A delivery robot watches for kerbs with a small range sensor under its dome, and this part holds and aims it. From the robot's centre, x forward and z up from the roof plate's top, the sensor must look 20 degrees below level, through the middle of a window at x = 235, z = 40, with the tip of its optics at x = 225. The sensor weighs 30 g. Its case is 32 mm square and 18 mm deep, with 18 mm of optics in front and two M3 threads in its back, 20 mm apart. M3 screws come up through the roof plate at x = 154, y = ±10. Landing off a kerb gives about ten times its weight. It sits dry under the dome. 100 a year.

The aim is fixed, so I build it into one bend and leave out any adjustment. The part is a strip of 2 mm 5052, 32 mm wide like the sensor's case, laser-cut and folded once by 70 degrees. That leaves 110 degrees between foot and leg: the leg leans 20 degrees forward, and a sensor flat against it looks 20 degrees down.

Working back from the window along the sensor's axis, its middle comes 59.5 mm up the leg. The leg ends level with the top of the case. The foot points backward, away from the dome, and has 4.2 mm holes for clinch nuts, because the screws arrive from below and nobody can hold a loose nut there. The sensor's own holes are 3.4 mm.

Off a kerb the sensor pulls with about 3 N at 60 mm. On a 32 x 2 mm section that is 8 MPa, so the aim won't shift.

CAD program (CadQuery, mm):

```python
"""Low camera bracket. It leans forward, and aims the kerb sensor at the pavement.
Origin on the roof plate's top, 170.8 ahead of the robot's centre, where the line of the leg's front face meets the plate; x forward, z up."""

import math
import cadquery as cq


def sin(angle):
    return math.sin(math.radians(angle))


def cos(angle):
    return math.cos(math.radians(angle))


def tan(angle):
    return math.tan(math.radians(angle))


CLEAR = {3: 3.4, 4: 4.5, 5: 5.5}  # ISO 273 clearance holes
CLINCH = {3: (4.2, 6.3, 1.5), 4: (5.4, 7.9, 2), 5: (6.4, 8.7, 2)}  # hole, body across, body high
SHEET = 2
GLUE = 0.1
ROOF_Z = 548
ROOF_TOP = ROOF_Z + SHEET
DOME_RING_T = 4
DOME_Z = ROOF_TOP + DOME_RING_T + GLUE
DOME_ROWS = [(DOME_Z, 245, 216, 5, 7), (572, 241, 213, 4.7, 14), (590, 235, 208, 4.3, 20), (612, 224, 199, 3.9, 28), (635, 207, 185, 3.4, 39),
             (657, 183, 164, 3, 51), (676, 151, 137, 2.6, 63), (690, 113, 105, 2.3, 73), (697, 82, 78, 2.1, 80), (699, 62, 62, 2, 85)]
CAMERAS = {"right": (-90, 4, 174), "left": (90, 4, 174), "rear": (180, 4, 194), "high": (0, 5, 165), "low": (0, 2, 225)}  # heading, dome row, reach of the lens
CAMERA_TILT = {"low": 20}
CAMERA = (32, 32, 18)
LENS_L = 18
CAMERA_SCREWS = (-10, 10)
CAMERA_FOOT = 24
CAMERA_FOOT_HOLE = 15


def camera_tilt(name):
    return CAMERA_TILT.get(name, 0)


def camera_height(name):
    """Along its bracket, up to the axis that passes through the middle of its hole in the dome."""
    (_, row, reach), tilt = CAMERAS[name], camera_tilt(name)
    z, half_length = DOME_ROWS[row][:2]
    return (z + (half_length - reach) * tan(tilt) + (LENS_L + CAMERA[2]) * sin(tilt) - ROOF_TOP) / cos(tilt)


def on_bracket(name):
    """The leg's front face, centred on the camera's axis; x is level, y runs up the leg."""
    tilt, height = camera_tilt(name), camera_height(name)
    return cq.Plane(origin=(height * sin(tilt), 0, height * cos(tilt)), xDir=(0, 1, 0), normal=(cos(tilt), 0, -sin(tilt)))


def bracket_heel(tilt):
    """The inner corner of a camera bracket's section, before it is rounded."""
    return SHEET * (tan(tilt) - 1 / cos(tilt)), SHEET


name = "low"

tilt = camera_tilt(name)
leg = on_bracket(name)
heel = bracket_heel(tilt)
top_front = leg.toWorldCoords((0, CAMERA[1] / 2, 0))
top_back = leg.toWorldCoords((0, CAMERA[1] / 2, -SHEET))
foot_end = -SHEET - CAMERA_FOOT

bracket = (
    cq.Workplane("XZ")
    .polyline([(foot_end, 0), (0, 0), (top_front.x, top_front.z), (top_back.x, top_back.z), heel, (foot_end, SHEET)])
    .close()
    .extrude(CAMERA[0] / 2, both=True)
)

# the bend, inside and outside
bracket = bracket.edges(cq.selectors.NearestToPointSelector((heel[0], 0, heel[1]))).fillet(SHEET)
bracket = bracket.edges(cq.selectors.NearestToPointSelector((0, 0, 0))).fillet(2 * SHEET)

bracket = (
    bracket.copyWorkplane(cq.Workplane("XY", origin=(0, 0, SHEET)))
    .pushPoints([(-SHEET - CAMERA_FOOT_HOLE, y) for y in CAMERA_SCREWS])
    .hole(CLINCH[3][0], 2 * SHEET)
)
bracket = (
    bracket.copyWorkplane(cq.Workplane(leg))
    .pushPoints([(x, 0) for x in CAMERA_SCREWS])
    .hole(CLEAR[3], 2 * SHEET)
)

result = bracket
```
